A ready lamp inside a toy gun barrel has to show through its left cheek. The cheek is a 1.2 mm wall that slopes at 45°, from y = 8, z = 57.3 down to y = 17.3, z = 47.9 (x forward, y left, z up, from the floor at the tank's centre). Its opening is cut straight up and, seen from above, has corners at (21.6, 14.3), (26.8, 10.9), (40.2, 10.9) and (40.2, 14.3), rounded by 0.6 mm. The barrel is open below, and other parts fill it inside y = 9. The closed opening should feel smooth to a finger and must not lose its pane outwards. One goes into each of 100,000 tanks a year.

The pane is clear polycarbonate, which takes a child's knocks without splintering.

It fills the opening with 0.08 mm of clearance all round, and its outer face continues the cheek's slope, so a finger feels no step. Its sides run straight up like the opening's. It can therefore be pushed in from below, through the open barrel.

Behind the wall a flange 1 mm thick reaches 0.6 mm past the opening, seen from above. It stops the pane from going outwards and gives the glue a face that can't be seen. On the inside it ends at y = 10.3, clear of the parts there. The mould parts along the sloping flange, so the gate's mark is hidden too.

The model, in CadQuery:

```python
"""Left window. A pane flush with the barrel's cheek, and a flange that is glued behind it."""

import cadquery as cq

THIN = 1.2
DECK_Z = 45
TOWER_FRONT = -15
HEXAGON = [(8.7, 31), (17.9, 47.3), (8, 57.3)]      # y, z of the corners
BARREL_FRONT = 43.5
WINDOW = [(21.6, 14.3), (26.8, 10.9), (40.2, 10.9), (40.2, 14.3)]   # x, y


def both_sides(half):
    """A symmetric outline from its half; the first number of each corner changes sign."""
    return [*half, *[(-a, b) for a, b in reversed(half)]]


def barrel_skin(wall=0):
    """The barrel's roof; it stands on the deck."""
    (_, _), (y1, z1), (y2, z2) = HEXAGON
    corners = both_sides([(y1 - 0.5, DECK_Z - wall * 2), (y1 - 0.6, z1 + 0.6), (y2, z2)])
    section = cq.Workplane("YZ", origin=(TOWER_FRONT - 2, 0, 0)).polyline(corners).close()
    if wall:
        section = section.offset2D(-wall, "intersection")
    return (
        section.extrude(BARREL_FRONT - TOWER_FRONT + 4)
        .edges("|X and (not >Z) and (not <Z)")
        .fillet(3 - wall)
    )


def window_prism(offset, start, end, radius):
    """The window's outline, moved outward by the offset and drawn upward from start to end."""
    return (
        cq.Workplane("XY", origin=(0, 0, start))
        .polyline(WINDOW)
        .close()
        .offset2D(offset, "intersection")
        .extrude(end - start)
        .edges("|Z")
        .fillet(radius)
    )


pane = barrel_skin().cut(barrel_skin(THIN + 0.5)).intersect(window_prism(-0.08, 47, 58, 0.55))
flange = barrel_skin(THIN).cut(barrel_skin(THIN + 1)).intersect(window_prism(0.6, 46.6, 58, 1))

result = pane.union(flange)
```
